We need the piece that joins a hollow reducer to the front of a robot's elbow casting. The reducer turns the forearm.

Datum: the casting's machined front face, 180 mm across, with a 152 mm bore, 18 mm deep, and twelve M6 threads on a 166 mm circle, the nearest two 15° either side of +y. The reducer's back face must stand 6 mm ahead of it. Its fixed case is 149.9 mm across and 42 mm long, with sixteen M6 threads on a 134 mm circle in its back. Inside the case, a 110 mm part turns 1 mm below that back face. The input hub, 68 mm across, stands 2 mm out of that face and is driven from behind. A turning disc, 152 mm across, begins 49 mm ahead of the datum.

The joint carries 660 N m of peak torque about the axis and about 450 N m of bending. A 6 mm gauge marks this axis's zero against the forearm, on the +y side. Weight here loads the shoulder. 150 a year.

The reducer's threads face backwards, so its screws have to go in from behind, before the assembly meets the casting. A ring with a floor allows that: first the reducer is screwed to the floor, then the ring to the casting.

All its fits are round and share one axis. It is turned from thick tube in 6061-T6, which keeps it light, and then drilled.

An 8 mm spigot of 151.9 mm centres it in the casting. The 150 mm bore centres the reducer, and the 14 mm floor has a 116 mm hole that clears the turning part. The ring ends 41 mm ahead of the datum, 8 mm short of the disc.

With M6 screws at 9 kN and a friction of 0.10, the sixteen hold 16 × 900 × 0.067 = 965 N m and the twelve 12 × 900 × 0.083 = 896 N m, against 660. The 15 mm rim gives the twelve 10 mm heads a full seat. A 6 × 4 mm notch takes the gauge.

CAD program (OpenSCAD, mm):

```openscad
// Nose ring. z runs forward along the reducer's axis, and the casting's front face, the brief's datum, lies at z = 312.
// y points up, and the brief's +y side is -x here.

$fn = 96;

CLEARANCE_6 = 6.6;
PILOT_PLAY = 0.1;
ZERO_NOTCH = [6, 4];  // width, depth: a 6 mm gauge enters the two notches of a joint when that axis is at zero
ROLL_D = 150;
ROLL_OUTPUT_D = 152;
ELBOW_NOSE = 312;
NOSE_R = 90;
NOSE_RING_END = 353;
NOSE_FLOOR = 318;
NOSE_SPIGOT = 8;
BORE_D = 116;
CHAMFER = 0.5;  // on each outside corner of the profile
eps = 0.5;

// Places its children on a circle of diameter d, the first half a pitch from +x.
module ring(d, count) {
    for (k = [0 : count - 1])
        rotate([0, 0, (k + 0.5) * 360 / count])
            translate([d / 2, 0, 0])
                children();
}

module drilled(d, top, floor) {
    translate([0, 0, floor - eps])
        cylinder(d = d, h = top - floor + 2 * eps);
}

module zero_notch(r0, r1, angle, face) {
    rotate([0, 0, angle])
        translate([r0, -ZERO_NOTCH[0] / 2, face - ZERO_NOTCH[1]])
            cube([r1 - r0, ZERO_NOTCH[0], ZERO_NOTCH[1] + 1]);
}

// A hollow profile from the steps of its outside and of its bore.
module sleeve() {
    back = ELBOW_NOSE - NOSE_SPIGOT;
    spigot_r = (ROLL_OUTPUT_D - PILOT_PLAY) / 2;
    seat_r = ROLL_D / 2;
    bore_r = BORE_D / 2;
    c = CHAMFER;

    rotate_extrude($fn = 360)
        polygon([
            // outside
            [spigot_r - c, back], [spigot_r, back + c],
            [spigot_r, ELBOW_NOSE],
            [NOSE_R - c, ELBOW_NOSE], [NOSE_R, ELBOW_NOSE + c],
            [NOSE_R, NOSE_RING_END - c], [NOSE_R - c, NOSE_RING_END],
            // bore
            [seat_r + c, NOSE_RING_END], [seat_r, NOSE_RING_END - c],
            [seat_r, NOSE_FLOOR],
            [bore_r + c, NOSE_FLOOR], [bore_r, NOSE_FLOOR - c],
            [bore_r, back + c], [bore_r + c, back]
        ]);
}

difference() {
    sleeve();

    // nose screws
    ring(166, 12)
        drilled(CLEARANCE_6, NOSE_RING_END, ELBOW_NOSE);

    // roll case screws
    ring(134, 16)
        drilled(CLEARANCE_6, NOSE_FLOOR, ELBOW_NOSE - NOSE_SPIGOT);

    zero_notch(ROLL_D / 2 - 3, NOSE_R + 5, 180, NOSE_RING_END);
}
```
